This is the moving end of a prosthetic hand's thumb, set aside by hand on a hinge. Measure x along the hinge, away from the fingers, and y outward from its axis. It turns on a Ø3.97 pin in a fork with inner faces at x 0.6 and 5.0 and a floor 4.35 mm below the axis, 3 mm wide across the hinge; the fork's Ø10 knuckles reach from x -3.8 to 10.4.

A spring-loaded sleeve, Ø6.8 with 18 vee-shaped face teeth of 82°, presses on it from the x 5.0 side with up to 420 N. It must click every 20° and stop at 20° one way and 60° the other. The fingertips meet it at x -19 to -21, y 51 to 59, with 45 N along x; a bottle adds a separate case of 24.5 N across the blade. It works under a glove; 600 a year.

A round knuckle that runs into a thin, bent blade wastes most of a milled block, so it is investment cast in stainless 420, then machined, hardened and polished. The blade is 3 mm thick and leans over to put its pad where the fingertips arrive. Square edges would cut the glove, so from the shoulders outward they are rounded to R0.6; this is cast in, and leaves the pad 1.8 mm flat. The shoulders' own ends stay square: they lie 1 mm from the fork, where its knuckles and the pin's head stand proud and hold the glove off.

The knuckle is 4.35 mm wide, ground on both ends to leave 0.05 mm in the fork, so the faces take the pinch's moment. Eighteen vee grooves in one end match the sleeve: 360° / 18 gives the 20° clicks. Two flats, 4.1 mm from the axis, meet the fork's floor and end the swing.

Between the fork's knuckles the neck can be no wider than 4.35 mm. At its weakest section, about 3.6 × 4.45 mm, 45 N × 53 mm gives about 200 MPa, which hardened 420 carries. R1 flares at the shoulders and an R3 blend into the knuckle soften the corners. The shoulders start 6 mm out, 1 mm clear of the Ø10 knuckles.

CAD program (FreeCAD, mm):

```python
"""Thumb blade."""

import FreeCAD as App
import Part
from FreeCAD import Vector
from math import acos, asin, atan2, cos, degrees, hypot, radians, sin, tan

EDGE = 0.3  # how far the detent grooves run inside the pin's bore


def polar(r, angle, about=Vector(0, 0, 0)):
    """A point on the YZ plane, its angle taken from Y."""
    return about + Vector(0, r * cos(radians(angle)), r * sin(radians(angle)))


FLOAT = 0.1
THUMB_T = 3
KNUCKLE_D = 10
KNUCKLES = (-3.8, 0.6, 5, 10.4)  # the fork's faces along the hinge
KNUCKLE_PLAY = 0.05  # between the ground faces, which carry the moment of the pinch; the pin shares an overload
FORK_FLOOR, BLADE_FLAT, SWING_RANGE = 4.35, 4.1, (-20, 60)
DETENT_TEETH, DETENT_ANGLE, DETENT_LIFT, DETENT_D = 18, 82, 0.24, 6.8  # face teeth on blade and sleeve click every 20 degrees
HINGE_PIN_D = 4
BLADE_SHOULDER, NECK_R, NECK_BLEND_R = 6, 1, 3  # the neck flares to both shoulders, and blends into the knuckle
THUMB_EDGE_R = 0.6  # spares the glove
GATE_FLAT = 0.15  # where the casting gate is ground off the knuckle
BLADE_OUTLINE = [(4.1, 38.6, 6), (-20.9, 58.6, 1.3), (-19.1, 51.2, 6), (-3.3, 34.9, 2), (-0.2, 17.9, 12)]
BLADE_ROOT = (-2.7, KNUCKLES[3])
BLADE_KNUCKLE = (KNUCKLES[1], KNUCKLES[2] - KNUCKLE_PLAY)
SWING_SLACK = degrees(acos(BLADE_FLAT / hypot(FORK_FLOOR, THUMB_T / 2)) - atan2(THUMB_T / 2, FORK_FLOOR))
SWING_FLATS = (SWING_RANGE[0] + SWING_SLACK, SWING_RANGE[1] - SWING_SLACK)


def line(a, b):
    return Part.LineSegment(a, b).toShape()


def arc(a, b, c):
    return Part.Arc(a, b, c).toShape()


def rounded(corners):
    """The face inside a polygon of corners (x, y, radius), anticlockwise."""
    runs = []
    for before, here, after in zip(corners[-1:] + corners[:-1], corners, corners[1:] + corners[:1]):
        corner, r = Vector(here[0], here[1], 0), here[2]
        back = (Vector(before[0], before[1], 0) - corner).normalize()
        ahead = (Vector(after[0], after[1], 0) - corner).normalize()
        half = back.getAngle(ahead) / 2
        middle = corner + (back + ahead).normalize() * (r / sin(half) - r)
        runs.append((corner + back * (r / tan(half)), middle, corner + ahead * (r / tan(half)), r))
    edges = []
    for here, after in zip(runs, runs[1:] + runs[:1]):
        if here[3]:
            edges.append(arc(*here[:3]))
        edges.append(line(here[2], after[0]))
    return Part.Face(Part.Wire(edges))


DETENT_GROOVE = [(r, DETENT_LIFT / 2 + r * tan(radians(90 / DETENT_TEETH)) / tan(radians(DETENT_ANGLE / 2))) for r in (HINGE_PIN_D / 2 - EDGE, DETENT_D / 2 + FLOAT)]


def detent_groove():
    """A vee that runs along X under the face z = 0, and ends in the cutter's cone."""
    (r0, depth0), (r1, depth1) = DETENT_GROOVE
    half_w = depth1 * tan(radians(DETENT_ANGLE / 2))
    bottom, side = Vector(r1, 0, -depth1), Vector(r1, -half_w, 0)
    vee, half_vee = (Part.Face(Part.makePolygon([bottom, side, Vector(r1, y, 0), bottom])) for y in (half_w, 0))
    run = vee.extrude(Vector(r0 - r1, 0, depth1 - depth0))
    return run.fuse(half_vee.revolve(Vector(r1, 0, 0), Vector(0, 0, 1), 180))


def blade_knuckle_face():
    """Two flats on it meet the fork's floor at the ends of the swing; the neck blends into it."""
    first, last = (180 - a for a in SWING_FLATS[::-1])
    run = degrees(acos(2 * BLADE_FLAT / KNUCKLE_D))
    r = KNUCKLE_D / 2
    blend = degrees(asin((THUMB_T / 2 + NECK_BLEND_R) / (r + NECK_BLEND_R)))
    upper = polar(r + NECK_BLEND_R, blend)
    lower = polar(r + NECK_BLEND_R, -blend)
    neck_top = Vector(0, KNUCKLE_D, THUMB_T / 2)
    neck_bottom = Vector(0, KNUCKLE_D, -THUMB_T / 2)
    blend_top = polar(NECK_BLEND_R, 270, upper)
    blend_bottom = polar(NECK_BLEND_R, 90, lower)
    return Part.Face(Part.Wire([
        line(neck_top, blend_top),
        arc(blend_top, polar(NECK_BLEND_R, 225 + blend / 2, upper), polar(r, blend)),
        arc(polar(r, blend), polar(r, (blend + first - run) / 2), polar(r, first - run)),
        line(polar(r, first - run), polar(BLADE_FLAT, first)),
        arc(polar(BLADE_FLAT, first), polar(BLADE_FLAT, (first + last) / 2), polar(BLADE_FLAT, last)),
        line(polar(BLADE_FLAT, last), polar(r, last + run)),
        arc(polar(r, last + run), polar(r, (last + run + 360 - blend) / 2), polar(r, -blend)),
        arc(polar(r, -blend), polar(NECK_BLEND_R, 135 - blend / 2, lower), blend_bottom),
        line(blend_bottom, neck_bottom),
        line(neck_bottom, neck_top),
    ]))


def thumb_blade_blank():
    """Its knuckle lies on the X axis."""
    start, end = BLADE_KNUCKLE
    neck = [(start, BLADE_SHOULDER, NECK_R), (start, 0, 0), (end, 0, 0), (end, BLADE_SHOULDER, NECK_R)]
    face = rounded([(BLADE_ROOT[0], BLADE_SHOULDER, 0), *neck, (BLADE_ROOT[1], BLADE_SHOULDER, 0), *BLADE_OUTLINE])
    blade = face.translated(Vector(0, 0, -THUMB_T / 2)).extrude(Vector(0, 0, THUMB_T))
    # The long edges alone: from the shoulders' ends the radius would run on into the neck
    blade = blade.makeFillet(THUMB_EDGE_R, [
        e for e in blade.Edges
        if abs(e.CenterOfMass.z) > THUMB_T / 2 - 0.01 and e.CenterOfMass.y > BLADE_SHOULDER + THUMB_EDGE_R
    ])
    knuckle = blade_knuckle_face().translated(Vector(start, 0, 0)).extrude(Vector(end - start, 0, 0))
    gate = Part.makeBox(end - start + 2, KNUCKLE_D, 1, Vector(start - 1, -KNUCKLE_D / 2, GATE_FLAT - KNUCKLE_D / 2 - 1))
    return blade.fuse(knuckle.cut(gate)).removeSplitter()


blade = thumb_blade_blank()
blade = blade.cut(Part.makeCylinder(HINGE_PIN_D / 2, 10, Vector(BLADE_KNUCKLE[0] - 2, 0, 0), Vector(1, 0, 0)))

groove = detent_groove()
# X of the groove to Y, and its Z to the hinge's axis
knuckle_end = App.Placement(Vector(BLADE_KNUCKLE[1], 0, 0), App.Rotation(Vector(1, 1, 1), 120))
for i in range(DETENT_TEETH):
    turn = App.Placement(Vector(0, 0, 0), App.Rotation(Vector(0, 0, 1), (180 + 360 * i) / DETENT_TEETH))
    blade = blade.cut(groove.transformed((knuckle_end * turn).toMatrix()))

result = blade
Part.show(result)
```
